Design the piece that carries a robot's wheel and turns it. At assembly it is already fixed to the motor and slides through the wheel from the inner side.

Distances run along the axle from the wheel's mid-plane, outward positive. The motor's 3 mm shaft ends at -8.75 mm; its last 7 mm have a flat 1.3 mm from the axis. A fixed motor flange ends at -16.55 mm. The wheel is 29 mm long, from -14.5 to 14.5 mm, with a hexagonal bore 9.05 mm across flats over the middle 16 mm and 9.4 mm beyond. A nylon washer, 12 x 6.4 x 1.6 mm, has to be kept between wheel and flange. At the outer end is a bush with a 3.1 mm bore, from 14.65 to 17.65 mm; the hole behind it narrows to 2.5 mm at 18.25 mm.

Peak torque is 0.15 N m, and the wheel load is 7 N at 410 rpm. Three a year.

Torque has to pass to a wheel that slides on, so I use hexagon bar, 9 mm across flats. The bar's own flats drive the wheel and need no machining along their length. 6061-T6 is ample for 0.15 N m.

The inner end is turned down to a 6.2 mm neck, 1.8 mm long. It carries the 1.6 mm washer and stops 0.25 mm short of the flange. From there a 3 mm bore, 9 mm deep, takes 7.5 mm of the motor's shaft. An M3 set screw, 3 mm long, presses on the flat. It ends 0.2 mm below the hexagon's face, so the wheel slides over it.

Aluminium would wear in the bush. The outer bearing is therefore a bought 3 x 12 mm steel pin, pressed in with 3.5 mm standing out. Its hole is 2.97 mm and runs through to the shaft's bore; both are reamed in one chucking, so shaft and pin share an axis. The corners at the outer end are chamfered to find the wheel's bore.

CAD program (FreeCAD, mm):

```python
"""Hub. Hexagon that carries the wheel. z = 0 is the hexagon's inner end; the set screw comes from +y."""

import FreeCAD as App
import Part
from FreeCAD import Vector
import math

LEAD_IN = 0.3
M3 = 3
HUB_AF, HUB_L = 9, 28.5
NECK_D, NECK_L = 6.2, 1.8
SHAFT_BORE_DEPTH, AXLE_PIN_HOLE = 9, 2.97  # both H7: the g6 shaft slides, the m6 pin is pressed to a gauge ring
SET_SCREW_AT = 2.5
SHAFT_D = 3


def circles(part, diameter):
    """The round edges of that diameter."""
    return [e for e in part.Edges if isinstance(e.Curve, Part.Circle) and abs(2 * e.Curve.Radius - diameter) < 1e-4]


def height(edge):
    return edge.CenterOfMass.z


corner = HUB_AF / 2 / math.cos(math.radians(30))
points = [Vector(corner * math.cos(math.radians(a)), corner * math.sin(math.radians(a)), 0) for a in range(0, 360, 60)]
hub = Part.Face(Part.makePolygon(points + points[:1])).extrude(Vector(0, 0, HUB_L))
top_radius = HUB_AF / 2 - LEAD_IN
hub = hub.common(Part.makeCone(top_radius + HUB_L, top_radius, HUB_L))

neck_end = Vector(0, 0, -NECK_L)
hub = hub.fuse(Part.makeCylinder(NECK_D / 2, NECK_L, neck_end)).removeSplitter()
hub = hub.cut(Part.makeCylinder(SHAFT_D / 2, SHAFT_BORE_DEPTH, neck_end))
hub = hub.cut(Part.makeCylinder(AXLE_PIN_HOLE / 2, NECK_L + HUB_L, neck_end))

hub = hub.makeChamfer(LEAD_IN, [
    max(circles(hub, AXLE_PIN_HOLE), key=height),
    min(circles(hub, SHAFT_D), key=height),
    min(circles(hub, NECK_D), key=height),
])

hub = hub.cut(Part.makeCylinder(M3 / 2, HUB_AF, Vector(0, 0, SET_SCREW_AT), Vector(0, 1, 0)))

result = hub
Part.show(result)
```
